- Links a motor crank in the robot's shank to the heel, to tilt the foot.
- Distance between the two joint eyes: 290 mm, to be adjustable by a millimetre or two when the sole is levelled.
- At each end a bought rod end with a male M8 × 1.25 stud; its thread runs from 14 to 42 mm from the eye's centre. A 4 mm jam nut locks it.
- Crank torque 55 N m peak on a 45 mm lever, which can stand up to 73.4 degrees off square to the rod, when the foot is pitched 45 degrees and rolled 20 at once. Push and pull alternate at every step.
- An actuator's back lies 18 mm from the rod's axis; stay within a radius of 15.
- Close to damp floors.
- Ten a year.

With the lever 73.4 degrees off square the rod carries 55 / (0.045 × cos 73.4°) = 4.28 kN, as a push or a pull. A plain tube does this: 11 mm outside and 6 mm inside, sawn to 238 mm and tapped M8 at both ends. Each end then starts 26 mm from its eye, which leaves room for the jam nut and 16 mm of thread in use, twice the screw's diameter.

The weakest section is at the thread, where 1.5 mm of wall remains: 4,280 N / 45 mm² = 95 MPa, under half of the 205 MPa or so at which 303 yields. But the load alternates, and a cut thread lowers the 240 MPa or so that plain 303 endures to about 80. In a walking step the foot pitches up to 30 degrees and rolls 3, so the lever stands 33 degrees off square, and even full torque gives 55 / (0.045 × cos 33°) = 1.46 kN and 32 MPa, which the thread endures. Full torque at the extreme angle at every step would crack it in time; for such a gait the tube must be 13 mm outside, which gives 4,280 N / 82 mm² = 52 MPa. Buckling over 290 mm comes at about 15 kN, so the tube could be slimmer, but the M8 thread needs the wall.

The threads are 19 mm deep, so each rod end can go 3 mm further in to set the length. Stainless 303 cuts and taps well and needs no coating near a wet floor.

The part in build123d (millimetres):

```python
"""Long ankle rod."""

from build123d import *

X, Y, Z = Vector(1, 0, 0), Vector(0, 1, 0), Vector(0, 0, 1)
PITCH = {2.5: 0.45, 3: 0.5, 4: 0.7, 5: 0.8, 6: 1, 8: 1.25}
CORE = {2.5: 2.05, 3: 2.5, 4: 3.3, 5: 4.2, 6: 5, 8: 6.8}
SHANK = 410
MOTOR_Z = (-120, -225)
ROD_START = 26
ANKLE_ROD_D = 11
DOWN = (Align.CENTER, Align.CENTER, Align.MAX)
UP = (Align.CENTER, Align.CENTER, Align.MIN)


def facing(point, way):
    """A place at the point, with its z along way."""
    way = Vector(way).normalized()
    across = Y if abs(way.X) > 0.99 else X - way * way.X
    return Location(Plane(point, x_dir=across, z_dir=way))


def drill(points, way, d, depth, mode=Mode.SUBTRACT):
    """Round holes (or posts) from the points; way points back at the drill."""
    with Locations(*[facing(p, way) for p in points]):
        Cylinder(d / 2, depth, align=DOWN, mode=mode)


def tap(points, way, d, depth):
    """Blind tapped holes, drilled three pitches deeper than the thread."""
    drill(points, way, d, depth)
    drill(points, way, CORE[d], depth + 3 * PITCH[d])


def ring(bore, outside, width):
    with BuildPart() as part:
        Cylinder(outside / 2, width, align=UP)
        Hole(bore / 2)
    return part.part


motor_z = MOTOR_Z[0]

length = SHANK + motor_z - 2 * ROD_START
with BuildPart() as part:
    add(ring(6, ANKLE_ROD_D, length))
    tap([(0, 0, 0)], -Z, 8, 19)
    tap([(0, 0, length)], Z, 8, 19)

result = part.part
```
